The thin ASA rear shell of a patrol robot needs a rib across it, to carry it on the frame. Heights are from the ground, widths from the robot's middle. At this station the shell's inside peaks at about 790 mm, falls steeply to about 695 mm, 345 mm out, then gently to about 685 mm, 380 mm out, and ends in rims about 480 mm out and 640 mm high. Below run two 40 mm square steel rails with their axes at ±145 mm and their tops at 640 mm; an M6 screw can come through each rail from outside, at a height of 620 mm. Cables pass between the rails up to 680 mm high. People lean on the shell with 300 N, at worst on a rim. The shell must lift off with its rib. One per robot, 60 a year, outdoors.

The rib has to be bonded to ASA, so it is ABS: one adhesive holds both, and they grow alike in the sun. It is cut from 25.4 mm plate on the router, which needs no tool. The upper edge is ball-milled to the shell's inside, less 0.15 mm for glue.

It stands on the rails' tops, so the shell's weight never hangs on screws. A lean on a rim does tip the rib over the near rail, and the far leg's screw then holds it down with 300 × (480 − 165) / (165 + 118) = 334 N. On an insert 7 mm across and 10 mm long that is 4.8 MPa, which ABS bears easily. Two legs, 14 mm thick, reach down between the rails, and a 7 mm hole in each takes a threaded insert for the M6 screw. A 7 mm radius cove keeps the rib off the rail's corner.

Between the rails the underside rises to 720 mm, 40 mm above the cables. The wings' underside is at 650 mm, which leaves about 45 mm of depth 345 mm out, but only about 35 mm at 380 mm out, where a lean on the rim strains the wing most. 300 N gives 300 × 100 / (25.4 × 35² / 6) = 5.8 MPa there, a small part of what ABS bears. Inner corners are rounded to 21 mm.

CAD program (FreeCAD, mm):

```python
"""Rear bow."""

import FreeCAD as App
import Part
from FreeCAD import Vector

SIDES = (1, -1)

SKIN = 3.8  # the wall after forming
SHELL_NET = [
    (-285, 552, 180, 553, 215, 552, 245, 552, 285, 552, 308, 536, 309, 506),
    (-245, 599, 190, 600, 225, 599, 255, 598, 312, 598, 343, 572, 344, 540),
    (-210, 630, 195, 636, 232, 630, 262, 621, 335, 624, 373, 596, 374, 564),
    (-165, 668, 200, 677, 245, 665, 277, 644, 362, 656, 402, 626, 403, 594),
    (-110, 703, 205, 712, 258, 700, 292, 664, 392, 686, 441, 660, 442, 625),
    (-50, 720, 215, 725, 272, 716, 310, 676, 412, 698, 464, 678, 465, 644),
    (10, 729, 225, 730, 287, 723, 327, 680, 424, 698, 476, 684, 477, 653),
    (70, 738, 235, 736, 303, 728, 346, 682, 434, 692, 486, 680, 487, 652),
    (125, 747, 245, 743, 321, 733, 367, 684, 440, 676, 496, 662, 497, 634),
    (165, 753, 252, 748, 336, 736, 387, 686, 444, 664, 494, 651, 495, 627),
    (215, 760, 260, 754, 354, 739, 408, 692, 447, 661, 472, 648, 473, 629),
    (270, 768, 266, 761, 368, 743, 422, 697, 448, 664, 454, 648, 455, 631),
    (360, 780, 272, 772, 378, 750, 429, 702, 450, 668, 454, 651, 455, 634),
    (520, 798, 280, 789, 385, 761, 432, 710, 450, 674, 454, 656, 455, 639),
    (750, 812, 285, 805, 390, 776, 434, 720, 450, 683, 454, 664, 455, 647),
    (900, 813, 285, 808, 388, 781, 432, 724, 450, 688, 454, 669, 455, 652),
    (985, 813, 282, 808, 380, 783, 424, 723, 448, 690, 454, 673, 455, 655),
    (1060, 813, 275, 808, 366, 783, 406, 716, 446, 694, 492, 681, 493, 657),
    (1140, 813, 266, 808, 350, 783, 386, 706, 444, 698, 497, 687, 498, 660),
    (1240, 813, 255, 808, 332, 782, 368, 700, 440, 702, 496, 694, 497, 670),
    (1330, 811, 240, 806, 314, 777, 352, 694, 430, 698, 489, 686, 490, 658),
    (1400, 792, 225, 788, 296, 756, 334, 684, 420, 688, 480, 670, 481, 638),
    (1455, 750, 210, 748, 276, 720, 314, 664, 404, 666, 465, 648, 466, 616),
    (1500, 700, 198, 699, 258, 680, 296, 644, 386, 644, 444, 628, 445, 598),
    (1540, 652, 188, 651, 242, 640, 280, 622, 368, 620, 422, 608, 423, 580),
]
SHELL_STEP, SHELL_POINTS = 20, 28
BOW_Y, BOW_T, BOW_LEG, BOW_COVE, GLUE_LINE = 1380, 25.4, 14, 7, 0.15


def blend(net, u):
    """The cubic B-spline over the rows of a control net, at u from 0 to 1."""
    spans = len(net) - 3
    knots = [min(max(k - 3, 0), spans) for k in range(len(net) + 4)]
    t = u * spans
    first = min(max(int(t), 0), spans - 1)
    rows = [list(row) for row in net[first:first + 4]]
    for level in (1, 2, 3):
        for j in range(3, level - 1, -1):
            share = (t - knots[first + j]) / (knots[first + j + 4 - level] - knots[first + j])
            rows[j] = [a + (b - a) * share for a, b in zip(rows[j - 1], rows[j])]
    return rows[3]


def row_at(net, value):
    """The blended row whose first number is value."""
    low, high = -0.05, 1
    for _ in range(40):
        middle = (low + high) / 2
        low, high = (middle, high) if blend(net, middle)[0] < value else (low, middle)
    return blend(net, low)


def shell_point(y, u):
    """The shell's outside at y; u runs from the right rim (0) to the left rim (1)."""
    row = row_at(SHELL_NET, y)
    half = list(zip(row[2::2], row[3::2]))
    x, z = blend([(-x, z) for x, z in half[::-1]] + [(0, row[1])] + half, u)
    return Vector(x, y, z)


def shell_line(y, depth):
    """Points across the shell at y, that far under its outside."""
    foot, points = rim_z(y), []
    for k in range(2 * SHELL_POINTS + 1):
        u = k / (2 * SHELL_POINTS)
        normal = (shell_point(y, u + 1e-4) - shell_point(y, u - 1e-4)).cross(shell_point(y + 1, u) - shell_point(y - 1, u))
        normal.normalize()
        points.append(shell_point(y, u) + Vector(normal.x, 0, normal.z) * (-depth / (normal.x ** 2 + normal.z ** 2)))
    for end, near in ((0, 1), (-1, -2)):
        points[end] += (points[near] - points[end]) * ((foot - points[end].z) / (points[near].z - points[end].z))
    return points


def rim_z(y):
    return shell_point(y, 0).z


def shell_curve(y, depth):
    points = shell_line(y, depth)
    curve = Part.BSplineCurve()
    curve.interpolate(Points=points, Parameters=[float(k) for k in range(len(points))])
    return curve


def stations(y0, y1):
    count = max(round((y1 - y0) / SHELL_STEP), 3)
    return [y0 + (y1 - y0) * k / count for k in range(count + 1)]


def under_shell(y0, y1, depth, floor=480):
    """All that lies under the shell, from that far below its outside."""
    wires = []
    for y in stations(y0, y1):
        top = shell_curve(y, depth)
        a, b = top.StartPoint, top.EndPoint
        sides = Part.makePolygon([b, Vector(b.x, y, floor), Vector(a.x, y, floor), a])
        wires.append(Part.Wire([top.toShape(), *sides.Edges]))
    return Part.makeLoft(wires, True, False, False, 8)


def shell_rib(y, outline):
    """A plate across the robot at y, whose upper edge is bonded to the shell's inside."""
    return outline.common(under_shell(y - 30, y + 30, SKIN + GLUE_LINE))


TUBE = 40
RAIL_X = 145
UPPER_Z = 620
UPPER_TOP = UPPER_Z + TUBE / 2
RAIL_IN = RAIL_X - TUBE / 2
middle = 720
wing = [(180, UPPER_TOP), (235, 680), (285, 680), (330, 650), (500, 650)]

leg, foot = RAIL_IN - 0.3, UPPER_Z - 14
tip = wing[-1][0]
leg_points = [
    (leg - BOW_LEG - 35, middle),
    (leg - BOW_LEG, UPPER_TOP + 10),
    (leg - BOW_LEG, foot + 2),
    (leg - BOW_LEG + 2, foot),
    (leg - 2, foot),
    (leg, foot + 2),
    (leg, UPPER_TOP),
]
cove_points = [(leg, UPPER_TOP), (leg + BOW_COVE, UPPER_TOP + BOW_COVE), (leg + 2 * BOW_COVE, UPPER_TOP)]
wing_points = [cove_points[-1], *wing, (tip, 830)]
back = BOW_Y - BOW_T / 2


def half_outline(s):
    """The outline's edges on one side, from the middle to the wing tip."""
    leg_line, cove, wing_line = [
        [Vector(s * x, back, z) for x, z in points] for points in (leg_points, cove_points, wing_points)
    ]
    return [
        *Part.makePolygon(leg_line).Edges,
        Part.Arc(*cove).toShape(),  # clear of the rail's corner
        *Part.makePolygon(wing_line).Edges,
    ]


def crossbar(x, z):
    """The outline's level edge from x to -x."""
    return Part.LineSegment(Vector(x, back, z), Vector(-x, back, z)).toShape()


outline = Part.Wire([
    *half_outline(1),
    crossbar(*wing_points[-1]),
    *half_outline(-1)[::-1],
    crossbar(*leg_points[0]),
])
outline = Part.Face(outline).extrude(Vector(0, BOW_T, 0))

# the corners above the rails, except at the wing tips
corners = [
    e for e in outline.Edges
    if abs(e.CenterOfMass.y - BOW_Y) < 1
    and e.CenterOfMass.z > UPPER_TOP + 1
    and abs(e.CenterOfMass.x) < tip - 1
]
outline = outline.makeFillet(3 * BOW_COVE, corners)

rib = shell_rib(BOW_Y, outline)
for s in SIDES:
    start = Vector(s * (leg - BOW_LEG / 2) - (BOW_LEG + 2) / 2, BOW_Y, UPPER_Z)
    rib = rib.cut(Part.makeCylinder(3.5, BOW_LEG + 2, start, Vector(1, 0, 0)))

result = rib
Part.show(result)
```
